This frame clamps the thermal block of a benchtop PCR instrument; 1,500 a year. Heights are from the heat sink's face, positions from the block's centre.

Six Peltier modules lie on the sink, which is 140 mm deep. The block on them cycles from 4 to 95 °C. Its body is 106.4 x 70.4 mm; its flange, 114 x 78 mm, has its top at 6 mm. The modules need 3.9 kN. M5 threads in the sink at x ±18 and ±52, y ±53.5 take sprung screws of 975 N, seated at 4 mm.

Press three seals: silicone on the flange (110 x 74 mm) to 0.8 mm, foam on the sink (120 x 84 mm) to 1.4 mm, and foam under the deck to 2.1 mm. The deck's underside is at 13.5 mm, its opening 131 x 89 mm. Through it the sample plate's skirt, 127.8 x 85.5 mm outside, reaches down to 8.3 mm.

Leads leave front and rear at x 0 and ±36, 2.1 mm up; flexible potting epoxy then fills their gaps. The surrounding plate is cut out 140 x 98 and 126 x 141 mm.

The frame touches both the hot block and the sink, so a metal one would leak heat between them. Glass-filled PPS insulates and stays stiff at 95 °C. Moulding forms the tray, its seal seats and eight claws in one piece, with 1 degree of draft.

Each claw is a lever. Its lip presses the flange about 15 mm inside the screw, and its heel presses the sink about 15 mm outside. Half of 8 x 975 N therefore reaches the modules: 3.9 kN. The heels stand 0.5 mm proud, so the claws touch the sink only at their ends.

Beside each screw stand two ribs, 4 mm wide and 7.4 mm high. The 3.5 mm floor alone would see 488 N x 15 mm = 7.3 N m, or 6 x 7,300 / (14.5 x 3.5²) = 247 MPa, too close to the plastic's strength.

A 0.8 mm recess in the lip sets the silicone's squeeze. The foot ends at 1.4 mm and the rim at 11.4 mm for the two foams. The claws stand clear of the lead gaps. Over the lip, a well of 131 x 89 mm takes the sample plate's skirt; its floor is at 6 + 2 = 8 mm, which leaves only 0.3 mm under the skirt, so the lip must not be made thicker.

The model, in CadQuery:

```python
"""Retainer. A closed tray round the block. Its lip bears on the block's flange and its heels on the sink (z = 0); the sprung screws between them clamp the modules with 3.9 kN, whatever the stack's height."""

import math
import cadquery as cq

WALL = 3
BAY_OPENING = (131, 89, 4)
BAY_Z = 160
PLATE_Z = 143.5
SINK = (150.8, 140)
PELTIER_T = 4
ZONE_PITCH = 36
BLOCK = (106.4, 70.4)
BLOCK_FLANGE = (114, 78)
FLANGE_T = 2
GASKET = (110, 74)
GASKET_FITTED = 0.8
FOAM = (120, 84)
FOAM_FITTED = 1.4
BAY_FOAM_FITTED = 2.1
RETAINER, LIP_T, LEAD_GAP = (138, 96, 7.5), 2, (6, 2.8)  # its heights are measured from the sink
LIP_Z, RETAINER_RIM = PELTIER_T + FLANGE_T, BAY_Z - WALL - BAY_FOAM_FITTED - PLATE_Z
CLAW_X, CLAW_Y, CLAW_W, CLAW_T, HEEL = [-52, -18, 18, 52], 53.5, 20, 4, 0.5
LOW = (True, True, False)

RETAINER_SCREWS = [(x, s * CLAW_Y) for x in CLAW_X for s in (-1, 1)]


def level(z):
    return cq.Workplane("XY", origin=(0, 0, z))


def rounded(size, start, z):
    """A rounded rectangle (width, height, radius) drawn at start and extruded to z, narrowing by 1 degree."""
    width, height, radius = size
    sketch = cq.Sketch().rect(width, height).vertices().fillet(radius)
    return level(start).placeSketch(sketch).extrude(z - start, taper=1)


wall, end = FOAM[1] / 2 + 0.4, SINK[1] / 2

claw = level(CLAW_T).center(0, (wall + end) / 2).rect(CLAW_W, end - wall).extrude(HEEL - CLAW_T, taper=1)
# the notch widens towards the heel
flare = (CLAW_T - HEEL) * math.tan(math.radians(1))
notch = (
    level(HEEL)
    .center(0, wall)
    .rect(CLAW_W - 8 + 2 * flare, 5 + 2 * flare)
    .extrude(CLAW_T - HEEL, taper=1)
)
rib_length = end - RETAINER[1] / 2 + 2
ribs = (
    level(CLAW_T)
    .center(0, end - rib_length / 2)
    .rarray(CLAW_W - 4, 1, 2, 1)
    .rect(4, rib_length)
    .extrude(RETAINER_RIM - CLAW_T, taper=1)
)
heel = level(0).center(0, end - 1.6).box(CLAW_W - 1, 3, HEEL, centered=LOW)
claw = claw.cut(notch).union(ribs).union(heel)

frame = rounded(RETAINER, CLAW_T, RETAINER_RIM).union(
    rounded((FOAM[0] + 1.2, 2 * wall + 0.4, 5), CLAW_T, FOAM_FITTED)
)
for x in CLAW_X:
    for turn in (0, 180):
        frame = frame.union(claw.rotate((0, 0, 0), (0, 0, 1), turn).translate((x, 0, 0)))

for size, start, z in (
    (BAY_OPENING, RETAINER_RIM, LIP_Z + LIP_T),
    ((BLOCK_FLANGE[0] + 0.8, BLOCK_FLANGE[1] + 0.8, 3), 0, LIP_Z),
    ((GASKET[0] + 0.8, GASKET[1] + 0.8, 2), LIP_Z, LIP_Z + GASKET_FITTED),
    ((BLOCK[0] + 0.6, BLOCK[1] + 0.6, 2), LIP_Z, LIP_Z + LIP_T),
):
    frame = frame.cut(rounded(size, start, z))

# the leads leave here
frame = frame.cut(level(0).rarray(ZONE_PITCH, 2 * wall, 3, 2).box(LEAD_GAP[0], 8, LEAD_GAP[1], centered=LOW))
frame = frame.cut(level(0).pushPoints(RETAINER_SCREWS).circle(5.5 / 2).extrude(CLAW_T))

result = frame
```
